The fixed lower section of a portable telescopic antenna mast. Heights are measured from the shoulder of the mast's foot.

At the bottom the foot's spigot, 55.7 across and 24 high, is glued inside. At the top a cap with a spigot 55.7 across and 14 long is glued in; its shoulder seats at 387. Between them a plastic piston, 55.4 across and 24 long, slides by hand over 325 mm and steadies the upper tube.

The mast tips over if pushed with more than 16 N at its head, 1.1 m above the foot's shoulder, so without pegs it never sees more. It is carried in a pack, knocked about, and used outdoors in dry weather. 60 are needed a year.

Drawn 6061 tube, 60 x 2, sawn to 387, does the job without machining. Its 56 mm bore gives both spigots 0.15 a side for glue and the piston 0.3 a side to run in, which allows for the tolerance of tube as sold.

Without pegs the worst push makes 16 N x 1.1 m = 17.6 N m at the foot. The section modulus is 5,110 mm³, so the stress is 3.4 MPa, far below yield. Pegged down, the mast can be pushed harder, but in temper T6, which yields at 240 MPa, this tube takes about 1,100 N at the head. Knocks in the pack set the wall instead: a dent deeper than the piston's play would stop the mast from sliding. The 2 mm wall resists that, and the tube still weighs only 0.38 kg.

The powder coat goes on the outside only. Inside it would take up the piston's play and the glue's room.

CAD program (OpenSCAD, mm):

```openscad
// Lower tube. Here z is measured from the ground; the shoulder of the mast's foot lies at z = 295.

$fn = 96;

BOX_H = 291;
LID_RECESS = 4;
FOOT_T = 8;
LOWER_D = 60;
MAST_WALL = 2;
LOWER_TOP = 682;

LID_FLOOR = BOX_H - LID_RECESS;
LOWER_BORE = LOWER_D - 2 * MAST_WALL;
LOWER_FROM = LID_FLOOR + FOOT_T;

eps = 0.01;

module tube(d, inner, z0, z1) {
    translate([0, 0, z0])
        difference() {
            cylinder(d = d, h = z1 - z0);
            translate([0, 0, -eps])
                cylinder(d = inner, h = z1 - z0 + 2 * eps);
        }
}

tube(LOWER_D, LOWER_BORE, LOWER_FROM, LOWER_TOP);
```
